Three servo-driven arms need a light, constant pull downward, so that their gears always rest on the same flank. Elastic bands of 1.5 mm do this, one from each elbow to a common anchor in the middle. Your part is that anchor.

It hangs from the underside of a plate, on the robot's centre line; that point is the datum. An M4 screw comes through the plate and reaches 6.6 mm below it. The shoulder axes lie 18 mm below the plate and 72 mm from the centre line, 120° apart. Each elbow is 200 mm from its shoulder and swings from 15° above level to 80° below. The arm is a 25 mm square tube, centred on the shoulder axis, and its open end reaches 12 mm past that axis toward the centre line. The elbow lies 17 mm below the tube's middle, and the band is held 7 mm lower still. The bands must pull the arms down over that whole swing.

Allow 10 N sideways, for the case that one band snaps. There is free room 30 mm round the centre line and 80 mm down. Yearly need: 10.

The band's line must pass below the shoulder axis, and the hardest case is the arm raised 15°. With the groove's middle 61.5 mm under the plate, the line still passes at least 19 mm below the axis there, and 33 mm below it with the arm level. A 30 mm post with the same groove would put the line above the axis when the arm is raised, and the band would pull the arm up.

A 45 mm post would still be too short to keep the band off the arm. With the arm raised 15°, the straight line would cut about 8 mm into the lower edge of the tube's inner end. The band would still pull the arm down, but it would bend over that sawn edge and chafe. So the post is 65 mm long, and the band passes about 6 mm below the tube. That leaves 15 mm of the free room below the post.

The post is turned from 10 mm bar of 6061-T6. Its groove is 3 mm wide and 2 mm deep, 2 mm from the lower end. The free end is chamfered 0.5 mm so that bands slip on.

The top is tapped M4, 10 mm deep, for the 6.6 mm of screw. A side pull of 10 N gives 10 × 61.5 = 615 N mm at the plate. Over the 5 mm radius of the face that is 123 N in the screw.

The part in CadQuery (millimetres):

```python
"""Band post. Hangs under the plate; the three elastic bands loop round its groove.
The free lower end lies on z = 0, the face against the plate on z = 65."""

import cadquery as cq

POST_D, POST_L, POST_GROOVE_D, POST_GROOVE_W, POST_END, POST_TAP, POST_EDGE = 10, 65, 6, 3, 2, 10, 0.5  # the length keeps the bands below the raised arms' inner ends

r, groove = POST_D / 2, POST_END + POST_GROOVE_W
post = (
    cq.Workplane("XZ")
    .polyline([
        (0, 0),
        (r - POST_EDGE, 0),
        (r, POST_EDGE),
        (r, POST_END),
        (POST_GROOVE_D / 2, POST_END),
        (POST_GROOVE_D / 2, groove),
        (r, groove),
        (r, POST_L),
        (0, POST_L),
    ])
    .close()
    .revolve(360, (0, 0, 0), (0, 1, 0))
    .faces(">Z").workplane(origin=(0, 0, POST_L))
    .hole(4, POST_TAP)  # M4
    .faces(">Z").workplane(origin=(0, 0, POST_L))
    .hole(3.3, POST_TAP + 2.5)
)

result = post
```
